- One of two jaws of a lab clamp; its one finger presses glass of 5 to 80 mm against two opposing fingers.
- Datum: pivot axis, and the clamp's centre plane when shut.
- Pivot: 4.94 mm pin. The ears sit in the other jaw's yoke, 11.8 mm wide, with 6.5 mm of depth from the pivot.
- Spring between the ears: coil 9 mm outside, 7.5 mm long; its leg pushes outward 4.9 mm from the pivot axis, 11 mm out.
- Thumb screw: rounded tip slides on the jaw's back, 9.3 mm from the pivot axis, 18 to 21 mm out.
- Glass: centred about 84 mm out; the jaw is 28° open at 80 mm.
- The opposing fingers leave a 30.5 mm gap to pass through.
- A 1.2 mm soft skin will cover everything beyond 33 mm.
- Worst load: 130 N at the glass.
- Splashes; 20,000 a year.

The screw tip makes the greatest moment: 130 N × 64 mm = 8,300 N mm, about 20 mm from the pivot. A shank 10.6 × 8.5 mm, less its channel, has about 83 mm³ and sees 100 MPa. The worst section is the end of the spring's slot, 13 mm out, with only about 49 mm³. With the screw tip 18 mm out, the pivot takes 130 N × 66 / 18 = 477 N; × 13 mm that is 6,200 N mm, or 127 MPa. Die-cast zinc yields at about 230 MPa and gives ears, shank and finger in one shot. The jaw is drilled 5 mm for the pivot, tumbled and nickel plated.

The ears are 11.6 mm wide over all, to run in the yoke. The slot between them is 8 mm wide and houses the coil. It runs on as a channel 4.6 mm wide that keeps the wall even and fades out about 60 mm from the pivot.

The finger bends inward by 27° at 84 mm. On 80 mm glass, with the jaw 28° open, its outer face then stands nearly parallel to the centre plane and hardly pushes the glass away. Under the skin the shank tapers into the finger without a step, and the edges are rounded.

CAD program (CadQuery, mm):

```python
"""Single jaw."""

from math import acos, atan2, cos, degrees, hypot, radians, sin, tan
import cadquery as cq

DRAFT, SHANK_DRAFT, CORE_DRAFT = 1.5, 1, 2
SHANK_FACE, SHANK_BACK, SHANK_HALF, SHANK_R = 0.8, 9.3, 5.3, 1.2
PARTING = 3.2
CHANNEL_HALF, CHANNEL_R = 2.3, 0.5
CHANNEL_X, CHANNEL_FLOOR, SHALLOW_X, SHALLOW_FLOOR = 17.5, 3.3, 38, 2.6
SEAT_X, SEAT_HALF, SEAT_FLOOR = 13, 4, 4.9  # the spring's seat
EAR_R, EAR_FOOT, HEEL_X = 5.5, 9, -3
EAR_HALF = 5.8
YOKE_HALF = 7.8
COAT_X, COAT_EDGE_R = 33, 2.2
COAT = 1.2
COAT_LIP = 0.7
BLEND_X, BLEND = 45, 1.6  # under the skin the shank tapers into the finger, with no step
COAT_FACE, COAT_BACK, COAT_HALF = SHANK_FACE - COAT_LIP, SHANK_BACK + COAT_LIP, SHANK_HALF + COAT_LIP
TIP_X, BEND_R, TAPER_R = 110, 6, 150
SINGLE_FACE = [(COAT_X, COAT_FACE), (84, 0.8), (103, -8.5), (TIP_X, -10)]
SINGLE_BACK = [(COAT_X, COAT_BACK), (86, 9), (TIP_X, -4.5)]
SINGLE_TIP_R, SINGLE_TAPER_X = 3.6, 48
SINGLE_CHANNEL_END, CHANNEL_END_HALF = 70, 1.8
FINGER_PITCH = 39
PIVOT_HOLE = 5
ROOT_X = -EAR_R - 1
SHANK_CHANNEL = [(SEAT_X, SEAT_HALF, SEAT_FLOOR), (CHANNEL_X, CHANNEL_HALF, CHANNEL_FLOOR), (COAT_X, CHANNEL_HALF, CHANNEL_FLOOR),
                 (SHALLOW_X, CHANNEL_HALF, SHALLOW_FLOOR)]
SINGLE_CHANNEL = [(ROOT_X, SEAT_HALF, SEAT_FLOOR), *SHANK_CHANNEL, (SINGLE_CHANNEL_END, CHANNEL_END_HALF, COAT_FACE + COAT)]


def slope(angle):
    return tan(radians(angle))


def both_sides(points):
    """A closed outline from its half on one side of the first axis."""
    return points + [(a, -b) for a, b in reversed(points) if b]


def section(x, half_outline, radius, levels):
    """A cross-section at x, its corners rounded at the given levels of y."""
    wire = cq.Wire.makePolygon([cq.Vector(x, y, z) for y, z in both_sides(half_outline)], close=True)
    return wire.fillet2D(radius, [v for v in wire.Vertices() if any(abs(v.Y - y) < 1e-5 for y in levels)])


def channel(rows):
    """The channel in a jaw's inner face, through rows of (x, half width, floor)."""
    sections = []
    for x, half, floor in rows:
        outline = [(y, half - (y - PARTING) * slope(CORE_DRAFT)) for y in (floor, -EAR_R - 1)]
        sections.append(section(x, outline, CHANNEL_R, [floor]))
    return cq.Workplane(obj=cq.Solid.makeLoft(sections, True))


def shank(ear_half):
    """The root of a jaw, from its ears to under the skin, through rows of (x, half width, face, back)."""
    below = -EAR_R - 2 * SHANK_R
    rows = [(x, ear_half, below, SHANK_BACK) for x in (ROOT_X, EAR_FOOT)]
    rows += [(x, SHANK_HALF, SHANK_FACE, SHANK_BACK) for x in (CHANNEL_X, COAT_X)]
    rows += [(BLEND_X, SHANK_HALF - BLEND, SHANK_FACE + BLEND / 2, SHANK_BACK - BLEND)]
    sections = []
    for x, half, face, back in rows:
        outline = [(y, half - abs(y - PARTING) * slope(SHANK_DRAFT)) for y in (back, PARTING, face)]
        sections.append(section(x, outline, SHANK_R, [face, back]))

    def on_ear(angle):
        return EAR_R * cos(radians(angle)), EAR_R * sin(radians(angle))

    foot_angle = degrees(atan2(SHANK_FACE, EAR_FOOT) - acos(EAR_R / hypot(EAR_FOOT, SHANK_FACE)))
    rear = -EAR_R - PARTING * slope(DRAFT)
    side = (
        cq.Workplane("XY")
        .moveTo(*on_ear(180 + DRAFT))
        .threePointArc(on_ear((180 + DRAFT + 360 + foot_angle) / 2), on_ear(foot_angle))
        .lineTo(EAR_FOOT, SHANK_FACE)
        .lineTo(BLEND_X, SHANK_FACE)
        .lineTo(BLEND_X, SHANK_BACK + 1)
        .lineTo(HEEL_X, SHANK_BACK + 1)
        .lineTo(-EAR_R, 2 * PARTING)
        .lineTo(rear, PARTING)
        .close()
        .extrude(YOKE_HALF + 1, both=True)
    )
    return cq.Workplane(obj=cq.Solid.makeLoft(sections, True)).intersect(side)


def single_plan():
    tip_x = TIP_X - SINGLE_TIP_R
    plan = (
        cq.Workplane("XY")
        .moveTo(0, -COAT_HALF)
        .lineTo(SINGLE_TAPER_X, -COAT_HALF)
        .lineTo(tip_x, -SINGLE_TIP_R)
        .tangentArcPoint((tip_x, SINGLE_TIP_R), relative=False)
        .lineTo(SINGLE_TAPER_X, COAT_HALF)
        .lineTo(0, COAT_HALF)
        .close()
        .val()
    )
    return plan.fillet2D(TAPER_R, [v for v in plan.Vertices() if abs(v.X - SINGLE_TAPER_X) < 0.1])


def fingers(plan, face, back, inset):
    """The coated length of a jaw: the outside of its skin, or the casting so far beneath it."""
    def run_on(line):
        points = [cq.Vector(*p) for p in line]
        first = points[0] + (points[0] - points[1]).normalized() * BEND_R
        last = points[-1] + (points[-1] - points[-2]).normalized() * BEND_R
        return [first, *points[1:-1], last]

    # the plan is true at the parting, and wider below it by the draft
    low = cq.Plane(origin=(0, PARTING - FINGER_PITCH / 2, 0), xDir=(1, 0, 0), normal=(0, 1, 0))
    body = (
        cq.Workplane(low)
        .newObject([plan.moved(cq.Location(low))])
        .toPending()
        .offset2D(FINGER_PITCH / 2 * slope(DRAFT) - inset)
        .extrude(FINGER_PITCH, taper=DRAFT)
    )

    outline = cq.Wire.makePolygon(run_on(face) + run_on(back)[::-1], close=True)
    outline = outline.fillet2D(BEND_R, [v for v in outline.Vertices() if COAT_X < v.X < TIP_X])
    side = (
        cq.Workplane("XY")
        .newObject([outline])
        .toPending()
        .offset2D(-inset)
        .extrude(FINGER_PITCH, both=True)
    )
    coated = cq.Workplane("YZ", origin=(COAT_X, 0, 0)).rect(100, 100).extrude(100)
    body = body.intersect(side).intersect(coated)

    # the edges around the face and the back, but not those across them
    rims = [e for f in body.faces().vals() if abs(f.normalAt().y) > 0.5 for e in f.Edges()]
    edges = [e for e in rims if sum(e.isSame(other) for other in rims) == 1 and e.Center().x > COAT_X + 0.1]
    return body.newObject(edges).fillet(COAT_EDGE_R - inset)


casting = (
    shank(EAR_HALF)
    .union(fingers(single_plan(), SINGLE_FACE, SINGLE_BACK, COAT))
    .cut(channel(SINGLE_CHANNEL))
)

result = casting.cut(cq.Workplane("XY").circle(PIVOT_HOLE / 2).extrude(YOKE_HALF, both=True))
```
